Fitted to a servo motor's shaft, this pulley drives an S8M belt 25 mm wide and must move it 200 mm a turn, at up to 6000 rpm, with 7.17 N m of peak torque and 343 N of pull across the shaft. With the belt's middle as datum, the 19 h6 shaft ends 13 mm outward, its 6 × 6 × 25 mm key runs from 10 mm outward to 15 mm inward and stands 12 mm from the axis, and the motor's flange face lies 27 mm inward. Two steel guide rings, 54 mm in the bore and 1.5 mm thick there, sit against the ends of the teeth and must stay on for good. The yearly need is 20,000.

Moving 200 mm a turn at 8 mm pitch means 25 teeth, 62.3 mm over the tips. Toothed bar in 6061-T6 brings the teeth ready made, so the pulley is sawn off, turned at both ends and broached for the key. At peak torque the key presses on the keyway with about 14 MPa, which aluminium carries easily.

The teeth are 28.4 mm wide, 1.7 mm a side more than the belt. Beyond them a 53.9 mm hub carries the guide rings and stands 0.8 mm past each. A ring punch spreads this rim into a lip 0.6 mm wide, which holds the ring without screws.

Two M5 holes run in through tooth gaps, 100.8° apart, which is seven teeth. One set screw presses on the key and the other on the shaft, and both lie below the tooth roots, clear of the belt.

The model, in CadQuery:

```python
"""Pulley."""

import math
import cadquery as cq

LEAD_IN = 0.4
KEY_W = 6
HUB_KEY_DEPTH = 2.8
PULLEY_TEETH, BELT_PITCH, PITCH_LINE = 25, 8, 0.686
PULLEY_OD = PULLEY_TEETH * BELT_PITCH / math.pi - 2 * PITCH_LINE
GAP_W, GAP_DEPTH, GAP_FLANK, TIP_R, ROOT_R = 5.2, 2.83, 5.3, 0.75, 0.4
PULLEY_W = 33
TEETH_W = 28.4
PULLEY_BORE = 19
GUIDE_ID = 54
GUIDE_T = 1.5
GUIDE_SEAT = GUIDE_ID - 0.1
STAKE_LIP, STAKE_W = 0.6, 1.6
SET_SCREW_ANGLE = 7 * 360 / PULLEY_TEETH


def turned(points):
    """A solid of revolution about z through (r, z) points."""
    return cq.Workplane("XZ").polyline(points).close().revolve(360, (0, 0, 0), (0, 1, 0))


def pulley_outline():
    """The section of the toothed bar, with a tooth gap on +x."""
    tip = PULLEY_OD / 2
    gap = (
        cq.Sketch()
        .push([(tip + PITCH_LINE, GAP_W / 2)])
        .circle(GAP_FLANK)
        .reset()
        .push([(tip + PITCH_LINE, -GAP_W / 2)])
        .circle(GAP_FLANK, mode="i")
        .reset()
        .rect(2 * (tip - GAP_DEPTH), tip, mode="s")
        .reset()
        .vertices("<X")
        .fillet(ROOT_R)
        .reset()
    )
    return (
        cq.Sketch()
        .circle(tip)
        .parray(0, 0, 360, PULLEY_TEETH)
        .face(gap, mode="s")
        .reset()
        .vertices()
        .filter(lambda v: v.Center().Length > tip - 0.01)
        .fillet(TIP_R)
        .reset()
    )


def pulley_blank():
    """The pulley before its guide flanges are staked on."""
    r, end = PULLEY_BORE / 2, PULLEY_W / 2
    bore = turned([(0, -end), (r + LEAD_IN, -end), (r, LEAD_IN - end), (r, end - LEAD_IN), (r + LEAD_IN, end), (0, end)])
    keyway = cq.Workplane().box(r + HUB_KEY_DEPTH, KEY_W, PULLEY_W, centered=(False, True, True))
    pulley = (
        cq.Workplane()
        .placeSketch(pulley_outline())
        .extrude(TEETH_W / 2, both=True)
        .union(cq.Workplane().cylinder(PULLEY_W, GUIDE_SEAT / 2))
        .cut(bore)
        .cut(keyway)
    )
    set_screw = cq.Workplane("YZ").circle(5 / 2).extrude(PULLEY_OD)
    for angle in (0, SET_SCREW_ANGLE):
        pulley = pulley.cut(set_screw.rotate((0, 0, 0), (0, 0, 1), angle))
    return pulley


r, face, end = GUIDE_SEAT / 2, TEETH_W / 2 + GUIDE_T, PULLEY_W / 2
dent = 2 * STAKE_LIP * (end - face) / STAKE_W  # the ring punch moves as much metal as the lip holds
lip = turned([(r, face), (r + STAKE_LIP, face), (r + STAKE_LIP, end), (r, end)])
groove = turned([(r - 0.2, end), (r - 0.2 - STAKE_W / 2, end - dent), (r - 0.2 - STAKE_W, end)])

result = (
    pulley_blank()
    .union(lip)
    .union(lip.mirror("XY"))
    .cut(groove)
    .cut(groove.mirror("XY"))
)
```
